Two driven joints of a robot's folding column, knee and hip, are linked on their output side by one cheek. Their axes are 300 mm apart. Each output has a 94 mm pilot standing 3 mm proud of the joint's housing, eight M8 threads on a 76 mm circle and, on the same circle between two of them, straight ahead of the axis, an 8 mm dowel, and gives up to 459 N m. A 7 mm bundle of cables leaves one joint's centre and enters the other's along the outer side. A cross bar to the opposite cheek meets the inner face 40 mm ahead of the centre line, with M8 threads 6 mm below and 30 mm above mid-length. A cover encloses the cheek: 22 mm deep inside, with ends of 74 mm radius, 65 mm half width at the middle and a rounded outer edge. It is held at four points, 34 mm either side of the centre line and 78 mm above and below the middle. The shop makes 100 a year.

The cheek carries a joint's full torque in its own plane, so it is a 22 mm plate of 6061-T6, milled on both sides and painted. Recesses of 94 mm, 2 mm deep, centre it on the outputs and leave 1 mm between it and the housings, and dowel holes clock it. Counterbores 9 mm deep sink the M8 heads and leave 11 mm under those at the outputs.

An open channel, 13 mm wide and 11 mm deep, takes the cables from axis to axis under the cover. The outline steps in above 12 mm, which clears the cover's rounded edge. M4 threads hold the cover.

A pocket of 36 x 128 mm on the side away from the cross bar saves weight and leaves a 5 mm floor. The weakest section passes through this pocket, the channel and a cross-bar screw. With 459 N m it sees about 15 MPa, so stiffness and screw depth set the thickness, not strength.

CAD program (CadQuery, mm):

```python
"""Thigh drive cheek."""

import math
import cadquery as cq

LINK = 300
SLIP = 0.04
LEAD_IN = 0.5
PITCH = {4: 0.7}
CLEARANCE = {8: 9}
CAP_HEAD = {8: 13}  # ISO 4762

HUB = 94  # its inner ring, which pilots the next link
OUT = 76  # circle of the output screws
OUT_BOLT = (8, 8)  # thread, count

RECESS = 2
CHEEK_T = 22
CHEEK_STEP = 12
CHEEK_R, THIGH_WAIST = 77, 68  # outline of the covers
CHEEK_INSET, CHEEK_TOP_INSET = 4.5, 11
CHANNEL_W, CHANNEL_DEPTH = 13, 11  # cable way
BAR_Y = 40
BAR_Z = 12
BAR_SCREWS = (-18, 18)
SIDES = (-1, 1)


def thigh_outline(inset):
    """Two round ends and a slight waist; the thigh runs along y."""
    half = LINK / 2
    sweep = (half ** 2 + THIGH_WAIST ** 2 - CHEEK_R ** 2) / (2 * (CHEEK_R - THIGH_WAIST))
    r, lean = CHEEK_R - inset, math.asin(half / (sweep + CHEEK_R))
    x, y = r * math.cos(lean), half - r * math.sin(lean)
    return (
        cq.Workplane("XY")
        .moveTo(x, -y)
        .threePointArc((THIGH_WAIST - inset, 0), (x, y))
        .threePointArc((0, half + r), (-x, y))
        .threePointArc((inset - THIGH_WAIST, 0), (-x, -y))
        .threePointArc((0, -half - r), (x, -y))
        .close()
    )


def seat(y, d, depth):
    """A bored recess with its lead-in."""
    return (
        cq.Workplane("XZ", origin=(0, y, 0))
        .polyline([(0, 0), (d / 2 + LEAD_IN, 0), (d / 2, LEAD_IN), (d / 2, depth), (0, depth)])
        .close()
        .revolve(360, (0, 0, 0), (0, 1, 0))
    )


THIGH_COVER_SCREWS = [(side * 34, y) for side in SIDES for y in (-78, 78)]

top = cq.Workplane("XY", origin=(0, 0, CHEEK_T))

cheek = thigh_outline(CHEEK_INSET).extrude(CHEEK_STEP).union(
    thigh_outline(CHEEK_TOP_INSET).extrude(CHEEK_T)
)

# the recess, dowel and screws for each joint's output
m, count = OUT_BOLT
for side in SIDES:
    y = side * LINK / 2
    joint = cq.Workplane("XY", origin=(0, y, CHEEK_T))
    cheek = (
        cheek.cut(seat(y, HUB, RECESS))
        .copyWorkplane(joint)
        .hole(36)
        # The cable runs between two of them, toward -y and +y.
        .copyWorkplane(joint)
        .polarArray(OUT / 2, 90 + 180 / count, 360, count)
        .cboreHole(CLEARANCE[m], CAP_HEAD[m] + 1, 9)
        # Between two of the screws, off the cable's way.
        .copyWorkplane(joint)
        .pushPoints([(OUT / 2, 0)])
        .hole(m + SLIP)
    )

cheek = cheek.copyWorkplane(top).rect(CHANNEL_W, LINK).cutBlind(-CHANNEL_DEPTH)

pocket = (
    cq.Workplane("XY", origin=(-31, 0, 5))
    .rect(36, 128)
    .extrude(CHEEK_T - 5)
    .edges("|Z")
    .fillet(9)
)

result = (
    cheek.cut(pocket)
    .copyWorkplane(top)
    .pushPoints([(BAR_Y, BAR_Z + dy) for dy in BAR_SCREWS])
    .cboreHole(CLEARANCE[8], CAP_HEAD[8] + 1, 9)
    # A blind thread, drilled three pitches deeper.
    .copyWorkplane(top)
    .pushPoints(THIGH_COVER_SCREWS)
    .hole(4, 9)
    .copyWorkplane(top)
    .pushPoints(THIGH_COVER_SCREWS)
    .hole(4 - PITCH[4], 9 + 3 * PITCH[4])
)
```
